Front half of the housing for a small tilting camera on a quadcopter's nose. Datum: tilt axis and middle of the housing, in mm.
- Holds a camera module 7 x 7 x 2.6 with a lens barrel 6.6 across and 2.5 long. The picture must be level.
- Two pins, 3.3 across, enter along the tilt axis from the sides and end 6.3 from the middle. Each carries an O-ring, 2 x 1, that has to be squeezed to about 0.75 between its 2.0 groove and this housing.
- The pins' carrier leaves 18 between its arms. Its bosses round the pins stand up to 0.08 further in on each side.
- The rear half joins in the vertical plane through the tilt axis. It has two pegs, 1.2 across and 2 long, 5.6 to one side of the middle and 3.1 above and below the axis.
- The aircraft's nose is 6.8 above the axis. The camera tilts from level to 60° down.
- Visible face, silver. 200,000 a year.

Splitting the housing through the tilt axis lets it close over pins that are already fixed, so this half carries half-round seats. A 3.5 mm bore leaves 0.75 mm round the 2.0 mm groove, the squeeze that the ring needs.

The outside is 17.6 x 10 mm and 5.5 mm deep. That clears the carrier's arms by 0.2 mm on each side, the bosses round its pins by 0.12 mm, and the nose by 1.8 mm with the camera level. Tilting down brings this half no closer to the nose. It must not tilt up far, as its front top edge swings about 7.2 mm from the axis.

The module drops in from behind. Its pocket is 7.2 mm high for a 7 mm module, and this close fit keeps the picture level. It is wider sideways, and the barrel's 6.8 mm hole fixes the module there. The lens sits 1.6 mm off the middle. Two 1.4 mm holes receive the rear half's pegs.

All these features open to the rear or the front, so an ABS moulding needs no slide. It is then sprayed silver. A shallow panel, 0.25 mm deep, surrounds the lens.

The model, in CadQuery:

```python
"""Camera front."""

import cadquery as cq

CASE_WALL = 1.2
DRAFT = 1
PLAY = 0.1
SLIP = 2 * PLAY  # on the diameter of what is only put in or glued
CAMERA_W, CAMERA_H, CAMERA_FRONT, CAMERA_EDGE = 17.6, 10, 5.5, 0.9
CAMERA_LENS_X, CAMERA_PANEL = 1.6, ((-2.8, -3.7), (7.3, -3.7), (7.3, 3.7), (-4.2, 3.7), (-4.9, 0))
PANEL_DEPTH = 0.25
MODULE_W = 7
MODULE_BARREL_D = 6.6
MODULE_BARREL_L = 2.5
PEG_D, PEG_L, PEG_AT = 1.2, 2, ((-5.6, 3.1), (-5.6, -3.1))
EYE_D = 3.5


def front(y):
    """The plane at y, seen from the nose."""
    return cq.Workplane("XZ", origin=(0, y, 0))


def camera_pins(d):
    """A cylinder along the tilt axis."""
    return cq.Workplane("YZ").circle(d / 2).extrude(CAMERA_W, both=True)


rim = cq.Sketch().rect(CAMERA_W, CAMERA_H).vertices().chamfer(CAMERA_EDGE).reset()
housing = (
    front(0)
    .placeSketch(rim)
    .extrude(CAMERA_FRONT, taper=2 * DRAFT)
    .faces("<Y")
    .edges()
    .fillet(0.3)
)
housing = housing.cut(front(-CAMERA_FRONT).polyline(CAMERA_PANEL).close().extrude(-PANEL_DEPTH))

# inside: a pocket that holds the module level, two peg holes and half of each ring's seat
module_pocket = cq.Sketch().rect(MODULE_W + 2.8, MODULE_W + SLIP).vertices().fillet(0.5).reset()
peg_pocket = cq.Sketch().rect(3.6, 2.6).vertices().fillet(0.5).reset()
housing = (
    housing.cut(
        front(0)
        .center(CAMERA_LENS_X + 0.9, 0)
        .placeSketch(module_pocket)
        .extrude(CAMERA_FRONT - MODULE_BARREL_L, taper=DRAFT)
    )
    .cut(
        front(0)
        .center(PEG_AT[0][0] - 0.2, 0)
        .placeSketch(peg_pocket)
        .extrude(CAMERA_FRONT - CASE_WALL - PANEL_DEPTH, taper=DRAFT)
    )
    .cut(front(0).center(CAMERA_LENS_X, 0).circle((MODULE_BARREL_D + SLIP) / 2).extrude(CAMERA_FRONT))
    .cut(front(0).pushPoints(PEG_AT).circle((PEG_D + SLIP) / 2).extrude(PEG_L + 0.4))
    .cut(camera_pins(EYE_D))
)

result = housing
```
